The moving coil former of a linear motor. It carries two windings along a fixed core and hangs from a bar.

Datum: core centre, x across, y up; s rearward from the magnets' middle, at mid-stroke.

- Core 9 x 25 mm, R3; magnet faces at x = ±9.5
- Magnets 33 mm long, centred at s = ±17.25
- Two windings, each 38 turns by 6 layers of 0.49 mm wire, 23 N each; starts joined
- Travel ±6 mm plus 2.4 mm overrun; end plates at s = ±40; floor at y = -18, and on it a lead duct up to y = -17.6 from s = 30 to 38
- Bar underside at y = 18.5: 2 mm dowels standing 3 mm proud at x = -0.8, s = 0 and 27; M2.5 screws at x = 2, s = -28 and 3
- Two solder terminals with 1.2 mm pins at the rear, x = 8.3 and 13.3, y = 16.9; steel plates reach up to y = 14
- Winding up to 140 °C
- 200 a year; no budget for a mould

At 140 °C most plastics creep; PPS with 40 % glass is good for 200 °C. With no mould allowed, it is milled from solid.

Between core and magnet there is 5 mm. I give 0.5 mm of air on each side, a 1 mm wall and 3 mm of winding. Six layers take 2.94 mm and 38 turns take 18.6 mm, so each bay is 3 x 19 mm. Over the travel a winding leaves its magnet by only 0.75 mm.

Three cheeks hold the windings and reach up to the bar. The middle one is 12 mm thick, for a dowel and a screw; the front one is 6 mm and the rear one 4 mm. The coil pulls 18.5 mm below the bar: 46 N x 18.5 / 31 mm = 27 N at the screws, which brass inserts take.

A slot 1.6 mm wide in the middle cheek takes both wire starts. A tab on the rear cheek carries the terminals and passes 1.3 mm above the steel plates.

The part in build123d (millimetres):

```python
"""Bobbin. x and y run from the core's centre; its front (s = -31) lies at z = 0, its rear toward -z.

The places of the motor, the bar and its screws and dowels are in the actuator's own axes: x across, y rearward, z up.
"""

import math
from build123d import *

PIN_D = 2
PIN_DEPTH = 3.5
SLIP = 0.03
LEAD_IN = 0.3
STROKE, BACK = 12, 2  # the places below are taken with the bobbin BACK from the rear end of its travel
BACK_X = -15.5
FIELD_T = 5.5
END_W = 24
MOTOR_X, MOTOR_Y, MOTOR_Z = BACK_X + FIELD_T + END_W / 2, 65, 24
CORE_W = 9
CORE_H = 25
CORE_R = 3
AIR = 0.5
BOBBIN_WALL = 1
COIL_T = 3
COIL_L = 19
FRONT_CHEEK_T, MID_CHEEK_T, REAR_CHEEK_T = 6, 12, 4
BAYS = [FRONT_CHEEK_T, FRONT_CHEEK_T + COIL_L + MID_CHEEK_T]
BOBBIN_L = BAYS[1] + COIL_L + REAR_CHEEK_T
MID_CHEEK_Y = MOTOR_Y + STROKE / 2 - BACK
BOBBIN_Y = MID_CHEEK_Y - MID_CHEEK_T / 2 - COIL_L - FRONT_CHEEK_T
LUG_TOP, LUG_HALF, SHOULDER_Z, SHOULDER_R = 18.5, 5.5, 11.5, 5
WIRE_SLOT_X, WIRE_SLOT_W, WIRE_SLOT_Z = -3.8, 1.6, 13.8  # both windings start from this slot in the middle cheek
INSERT_D = 3.5
INSERT_HOLE = 4.8
TAB_X, TAB_Z, TAB_R = 15.3, 15.3, 1.7  # the rear cheek's tab for the terminals
TERMINAL_HOLE = 1.25
TERMINAL_X, TERMINAL_PITCH = 13.3, 5  # 3 of air and creepage between the terminals' 2 mm heads
BAR_Z = MOTOR_Z + LUG_TOP
COIL_SCREWS = [(4, y) for y in (BOBBIN_Y + FRONT_CHEEK_T / 2, MID_CHEEK_Y + 3)]
COIL_PINS = [(1.2, y) for y in (MID_CHEEK_Y, BOBBIN_Y + BOBBIN_L - REAR_CHEEK_T / 2)]
CLIP_T = 0.46
CLIP_R = 1.1
TOP_LEAD = (13.8, BAR_Z - CLIP_T - CLIP_R)  # x and z of the lead to the outer terminal; both terminals lie at its height
TERMINALS = [(TERMINAL_X - k * TERMINAL_PITCH, TOP_LEAD[1] - MOTOR_Z) for k in range(2)]
DOWN = (Align.CENTER, Align.CENTER, Align.MAX)
Y = Vector(0, 1, 0)
Z = Vector(0, 0, 1)


def facing(point, way):
    """A place whose +z points that way."""
    return Plane(point, z_dir=way).location


def on_top(z, points, way=Z):
    return [facing((x, y, z), way) for x, y in points]


def reamed_hole(d=PIN_D, depth=PIN_DEPTH, fit=SLIP):
    """A blind dowel hole, with the drill a little deeper."""
    Hole((d + fit) / 2, depth)
    Hole((d - 0.2) / 2, depth + 0.6)


def pin_hole(d=PIN_D, depth=PIN_DEPTH, fit=SLIP):
    """The same with a lead-in."""
    reamed_hole(d, depth, fit)
    recess(d + fit, LEAD_IN)


def recess(d, depth):
    """A bore with a lead-in."""
    Hole(d / 2, depth)
    Cone(d / 2, d / 2 + LEAD_IN, LEAD_IN, align=DOWN, mode=Mode.SUBTRACT)


def round_the_core(gap):
    """The core's section, grown all round."""
    with BuildSketch() as section:
        RectangleRounded(CORE_W + 2 * gap, CORE_H + 2 * gap, CORE_R + gap)
    return section.sketch


def cheek_outline(tab=False):
    gap = AIR + BOBBIN_WALL + COIL_T
    x, y = CORE_W / 2 + gap, CORE_H / 2 + gap
    right = [(x, TAB_Z), (TAB_X, TAB_Z), (TAB_X, LUG_TOP)] if tab else [(x, SHOULDER_Z), (LUG_HALF, LUG_TOP)]
    with BuildSketch() as outline:
        Polygon((-x, -y), (x, -y), *right, (-LUG_HALF, LUG_TOP), (-x, SHOULDER_Z), align=None)
        fillet(outline.vertices().group_by(Axis.Y)[0], CORE_R + gap)
        fillet([v for v in outline.vertices() if abs(v.Y - SHOULDER_Z) < 0.01], SHOULDER_R)
        if tab:
            fillet([v for v in outline.vertices() if math.dist((v.X, v.Y), (x, TAB_Z)) < 0.1], TAB_R)
    return outline.sketch


def on_bobbin(points):
    """Places on the cheeks' tops, from their x and y under the bar."""
    return [facing((x - MOTOR_X, LUG_TOP, BOBBIN_Y - y), Y) for x, y in points]


with BuildPart() as bobbin:
    extrude(round_the_core(AIR + BOBBIN_WALL), -BOBBIN_L)
    for bay, thick in zip(BAYS, (FRONT_CHEEK_T, MID_CHEEK_T)):
        extrude(Plane.XY.offset(-bay) * cheek_outline(), thick, dir=Z)
    extrude(Plane.XY.offset(-BOBBIN_L) * cheek_outline(tab=True), REAR_CHEEK_T, dir=Z)
    extrude(round_the_core(AIR), -BOBBIN_L, mode=Mode.SUBTRACT)
    with Locations((WIRE_SLOT_X, WIRE_SLOT_Z, -BAYS[1])):
        Box(WIRE_SLOT_W, LUG_TOP - WIRE_SLOT_Z, MID_CHEEK_T, align=(Align.CENTER, Align.MIN, Align.MIN), mode=Mode.SUBTRACT)
    with Locations(*on_bobbin(COIL_SCREWS)):
        Hole(INSERT_D / 2, INSERT_HOLE)
    with Locations(*on_bobbin(COIL_PINS)):
        pin_hole()
    with Locations(*on_top(-BOBBIN_L, TERMINALS, -Z)):
        Hole(TERMINAL_HOLE / 2, REAR_CHEEK_T)

result = bobbin.part
```
